On a satellite, a thin metal strip is wound on a reel and tries to spring up into a tube. This roller holds it flat against the coil. The reel's axis is the datum.

- Drum 50 mm in diameter; flanges 58 mm in diameter, 53.5 mm apart inside.
- Strip 52.4 mm wide and 0.08 mm thick.
- The roller turns on a 5 mm steel pin, 33.7 mm from the datum when the drum is almost bare. Its slots let it come no nearer; it can back away by 2.5 mm as the coil grows.
- Springs press it on with 10 to 16 N.
- The side plates that hold the pin are 61 mm apart, and must keep the roller in place lengthwise.
- Strip speed: 40 mm/s, for a few minutes in its life.
- Vacuum, no oil or grease, and the strip's plating must not be scratched.
- Yearly need: one.

Running dry on steel in vacuum, and soft against the plating, points to PTFE. The load allows it: 16 N on a 5 mm pin over 60 mm is 0.05 MPa.

The distance to the drum fixes the diameter. From 33.7 mm I take off the 25 mm drum and one layer of strip, 0.08 mm, which leaves a radius of 8.62 mm. The roller gets 8.8 mm, so its middle is 17.6 mm in diameter. Of the 0.18 mm over, the pin's play in the bore takes 0.05 mm; the rest is for turning and for the cold, since PTFE shrinks here by about 0.05 mm over 40 K. So the springs press the roller on from the first layer. At 8.4 mm it would stand 0.22 mm off the last turn, and wouldn't be pressed on until at least four layers lay on the drum. The full coil, 4.2 m of strip, is 2 mm thicker, and still leaves the pin 0.3 mm of its travel. The body is a barrel: the middle 15 mm is straight, and from there it tapers by 2 mm in radius to each end. So it presses on the strip's middle and spares its thin edges.

The body is 45.5 mm long and runs 4 mm clear of each flange. Outside it, the hubs are only 9 mm in diameter, because the flanges come within 4.7 mm of the pin's axis. They reach to 0.3 mm from each side plate, which locates the roller without collars.

It is turned from rod. The 5.1 mm bore is drilled from each end, since it is 60 mm long.

The model, in build123d:

```python
"""Main roller, drawn about its own axis, z, with z = 0 at mid-length. The reel's axis, the datum, runs parallel to it, at least 33.7 mm away."""

from functools import cache
from build123d import *

EDGE = 0.5  # lead-in chamfers


class Main:
    tube, strip, ploy = 17, 52.4, 400  # the strip is 0.08 thick and is drawn 0.1
    drum, width, flange, flange_t = 50, 53.5, 58, 2
    gap, cheek = 61, 8  # between the side plates, and their thickness
    stub, grub, pin, thread = 28.5, 16, 75, 45
    cage_r, cage_holes, cage_depth = 21, 24, 4.7  # this line and the next two are for other parts
    switch, window = (394, 0), (28, 12, 0)
    key = None


ROLLER_D = 17.6  # the middle; large enough that a single layer of strip lifts the pin off its slots' ends
ROLLER_PIN = 5
ROLLER_HUB = 9
ROLLER_PLAY = 0.3
UP = (Align.CENTER, Align.CENTER, Align.MIN)


def step(d, z0, z1, mode=Mode.ADD):
    """A turned diameter between two heights."""
    with Locations((0, 0, z0)):
        Cylinder(d / 2, z1 - z0, align=UP, mode=mode)


def lead_in(builder, *rims, size=EDGE):
    """Chamfers the round edges (diameter, height) about the z axis."""
    circles = builder.edges().filter_by(GeomType.CIRCLE)
    chamfer([e for e in circles if any(abs(e.radius - d / 2) + (e.arc_center - Vector(0, 0, z)).length < 1e-3 for d, z in rims)], size)


def barrel_roller(boom):
    """Presses the flat tape on the coil."""
    crown, end, half = ROLLER_D / 2, boom.width / 2 - 4, boom.gap / 2 - ROLLER_PLAY
    side = [(ROLLER_HUB / 2, half), (ROLLER_HUB / 2, end), (crown - 2, end), (crown, end / 3)]
    with BuildPart() as part:
        with BuildSketch(Plane.XZ):
            Polygon((0, -half), *[(r, -z) for r, z in side], *side[::-1], (0, half), align=None)
        revolve(axis=Axis.Z)
        step(ROLLER_PIN + 0.1, -half, half, Mode.SUBTRACT)
        lead_in(part, (ROLLER_HUB, half), (ROLLER_HUB, -half), size=0.3)
    return part.part


@cache
def make_main_roller():
    return barrel_roller(Main)


result = make_main_roller()
```
